Please design the cross-strap that carries the alternator end of a generator's power unit on two rubber mounts. Heights are below the crank axis, widths either side of it.

The alternator's two feet are 138.5 down, on shims of 0.5 to 2.5 mm. Their M10 bolts are 72 out, and each foot is 40 long along the crank. The lengths of engine and stator add up differently each time, so the bolts may land 3 mm forward or back.

Each mount has a 44 x 32 face, the 44 along the crank, and an M8 stud 14 long. Its face is centred 152.8 out and 116.8 down, and takes a seat that looks outward and down at 45 degrees. Each mount carries about 170 N at rest, an estimate.

The cradle's two end plates stand 25 mm forward of the bolts, from 104 to 175 out. A fixed floor channel lies 152 down, with a 32 mm hole under each bolt, and the unit sways above it. Yearly need: 3,000.

A single strip does the job: 4 mm S235, 50 wide, laser-cut and bent twice. Its middle lies flat under the alternator's feet, and both ends turn up at 45 degrees to become the mounts' seats, so no separate brackets are needed. At 3,000 a year this needs no die of its own.

The width leaves 3 mm on each side of the 44 mm mounts, and puts the front edge where the cradle's end plates are welded on. The upturned ends are 64 long, which covers the whole mount face. A 9 mm hole takes each M8 stud.

The feet's bolts pass through slots 12 wide and 17 long, lying along the crank. An M10 bolt can shift 3.5 mm either way in them, which covers the 3 mm spread. Height is left to the shims, so the flat sits at 140, in the middle of their range.

Its underside is then at 144, which leaves 8 mm above the floor channel for the unit to sway. The bolts' heads, 10 high, hang into the channel's holes.

CAD program (OpenSCAD, mm):

```openscad
// Rear saddle.

$fn = 96;

FOOT_Z = -140;
CRADLE_T = 4;
SADDLE_W = 50;
SADDLE_FLAT = 124;
MOUNT_AT = [150, -114];
ALT_FOOT_Y = 72;

BEND = 45;
WING = 64;        // length of each raised end, from the corner of the fold
MOUNT_D = 9;
SLOT_W = 12;
SLOT_TRAVEL = 5;
eps = 0.01;

function polar(r, angle, about = [0, 0]) = about + r * [cos(angle), sin(angle)];

tip = polar(WING, BEND, [SADDLE_FLAT, FOOT_Z]);
bend_centre = [SADDLE_FLAT - CRADLE_T * tan(BEND / 2), FOOT_Z + CRADLE_T];

// Half of the bent sheet's section in (y, z), run slightly past the middle
module half_section() {
    steps = 12;
    polygon(concat(
        [[-1, FOOT_Z - CRADLE_T]],
        [for (i = [0:steps]) polar(2 * CRADLE_T, -90 + BEND * i / steps, bend_centre)],
        [polar(CRADLE_T, BEND - 90, tip), tip],
        [for (i = [steps:-1:0]) polar(CRADLE_T, -90 + BEND * i / steps, bend_centre)],
        [[-1, FOOT_Z]]
    ));
}

module hole() {
    hull()
        for (x = [-1, 1] * SLOT_TRAVEL / 2)
            translate([x, 0]) circle(d = SLOT_W);
}

module strap() {
    difference() {
        rotate([90, 0, 90])
            linear_extrude(SADDLE_W, center = true) {
                half_section();
                mirror([1, 0]) half_section();
            }

        // Mounting holes, square to the raised ends
        for (turn = [0, 180])
            rotate([0, 0, turn])
                translate([0, MOUNT_AT[0], MOUNT_AT[1]])
                    rotate([-135, 0, 0])
                        translate([0, 0, -1])
                            cylinder(d = MOUNT_D, h = CRADLE_T + 2);

        // Foot slots
        for (s = [-1, 1])
            translate([0, s * ALT_FOOT_Y, FOOT_Z - CRADLE_T - eps])
                linear_extrude(CRADLE_T + 2 * eps) hole();
    }
}

strap();
```
